Each year 400,000 hubs are needed for the driven wheels of a 600 g floor robot, two on each axle. The stainless axle ends in a knurled tip, 2.5 mm across and 8.7 mm long, 2.7 mm over its crests, behind which a 45° cone rises to a shoulder of 2.96 mm. The hub must turn with it and carry a rubber tyre, 7 mm wide, with a bore of 21.5 mm and, in the middle of that bore, a groove 0.7 mm deep that narrows from 1.7 to 1 mm. The tyre's middle has to run 4.5 mm outside the shoulder. The pair turns at 180 rpm. A stalled motor can put 140 mN m on one wheel, and a hand leaning on the robot 50 N. Water and floor cleaner splash it.

The hub needs a lasting press fit, in the wet, on a thin axle. Acetal is tough enough to take the knurl and isn't troubled by water, and moulding forms rim and bore in one shot.

The bore is 2.42 mm, pressed on the 2.5 mm tip over 8.4 mm, the hub's 9 mm less its lead-ins, so the knurl has length to hold the torque: 140 / 1.25 = 112 N at the tip's surface. Lead-ins at both ends let it go on either way round, and the inner one, 3.02 mm across at its mouth, stops on the shoulder's cone.

The rim is 22 mm across, so the tyre is stretched by 2.3% and grips by itself. A ridge 0.6 mm high enters the tyre's groove and keeps it from walking off sideways.

Rim, web and boss are 1.5 to 1.8 mm thick, which cools evenly and keeps the wheel round. The hub is the same on both sides of its middle. Parting line and gate lie on the ridge, hidden under the tyre.

CAD program (build123d, mm):

```python
"""Drive hub, with the axle along Z and the tyre's middle at z = 0. The axle's shoulder comes at either end, 4.5 from there."""

from build123d import *

LEAD = 0.3  # lead-in of the bore and of the rim's edges
ROOT = 0.6
PRESS = 0.08
TIP_D = 2.5  # the axle's knurled tip, 2.7 over its crests
TYRE_W = 7
HUB_RIM_D = 22
HUB_L = 9


def turned(*corners):
    """A body of revolution about Z, from the corners (r, z) of its section; a third number rounds that corner."""
    with BuildPart() as body:
        with BuildSketch(Plane.XZ) as section:
            Polygon(*[corner[:2] for corner in corners], align=None)
            for r, z, radius in (corner for corner in corners if len(corner) == 3):
                fillet(section.vertices().sort_by_distance((r, z, 0))[0], radius)
        revolve(axis=Axis.Z)
    return body.part


def through(d, low, high):
    """A hole with a lead-in at each end."""
    return turned((0, low), (d / 2 + LEAD, low), (d / 2, low + LEAD), (d / 2, high - LEAD), (d / 2 + LEAD, high), (0, high))


bore_d = TIP_D - PRESS

rim, half = HUB_RIM_D / 2, TYRE_W / 2
side = [(0, HUB_L / 2), (2.7, HUB_L / 2), (2.8, 0.9, ROOT), (rim - 1.7, 0.9, ROOT), (rim - 1.6, half), (rim - LEAD, half), (rim, half - LEAD), (rim, 0.8), (rim + 0.6, 0.5)]
with BuildPart() as wheel:
    add(turned(*side, *[(r, -z, *radius) for r, z, *radius in side[::-1]]))
    add(through(bore_d, -HUB_L / 2, HUB_L / 2), mode=Mode.SUBTRACT)

result = wheel.part
```
